The top shelf of a rotating counter rack is also its goods tray. Measure from the shelf's centre and underside.

- Carries 5 kg of boxes, including one 200 mm square. The top is in full view.
- Rests on eight flat steel tabs, each with an M4 screw from below: four at radius 95 on the side axes, four at radius 134 on the diagonals. Lifting the loaded rack by this shelf pulls about 10 N on each screw, and up to about 40 N on the nearest one if it is lifted by a corner.
- The screws enter threaded inserts, 8 mm long, which need a 6 mm hole.
- It is lowered through a square wire guard with a 222 mm opening and inside corner radii of 8 mm.
- On each side axis a guard foot lies under the shelf. From radius 107 outward its wire thickens upward, to 2.4 mm above the underside at radius 112, and is up to 8 mm wide.
- Wiped with a damp cloth; 20,000 a year.

A flat painted panel of MDF does this cheaply, and everything can be routed from below in one set-up. At 220 mm square it passes the guard with 1 mm to spare on each side. The corners are rounded to 20 mm, well inside the guard's 8 mm corners, and still carry a 200 mm box.

The 12 mm thickness comes from the inserts. Their holes are 9.5 mm deep, which takes the 8 mm insert and leaves 2.5 mm of unbroken skin on top. The side holes lie 15 mm in from the edge, so the board is not split there.

The guard's feet would hold the shelf off its tabs where their wire thickens. Four round reliefs, 9 mm across and 2 mm deep at radius 108, make room. They break out of the edge only 8 mm wide.

Damp is the weak point of MDF, so the paint has to cover the edges and reliefs.

The model, in OpenSCAD:

```openscad
// Upper board.

$fn = 96;

BOARD = 220;
BOARD_T = 12;
BOARD_R = 20;
// from the rack's axis to the upright rods that end in tabs under the shelf
SIDE_R = 117;
CORNER_R = 156;
// first angle of each ring of four
SIDES = 0;
CORNERS = 45;
REACH = 22;  // from a rod's axis inward to its tab's screw
// under the upper board's edge, as wide as the foot whose run-out it takes
RELIEF_D = 9;
RELIEF_R = 108;
RELIEF_DEPTH = 2;
INSERT_HOLE = 6;
HOLE_DEPTH = 9.5;

EPS = 0.01;

// four blind holes, open at the underside
module ring_of(r, start, diameter, depth) {
    for (i = [0:3])
        rotate(start + i * 90)
            translate([r, 0, -EPS])
                cylinder(d = diameter, h = depth + EPS);
}

module make_board() {
    difference() {
        linear_extrude(BOARD_T)
            offset(r = BOARD_R)
                square(BOARD - 2 * BOARD_R, center = true);
        ring_of(SIDE_R - REACH, SIDES, INSERT_HOLE, HOLE_DEPTH);
        ring_of(CORNER_R - REACH, CORNERS, INSERT_HOLE, HOLE_DEPTH);
    }
}

difference() {
    make_board();
    ring_of(RELIEF_R, SIDES, RELIEF_D, RELIEF_DEPTH);
}
```
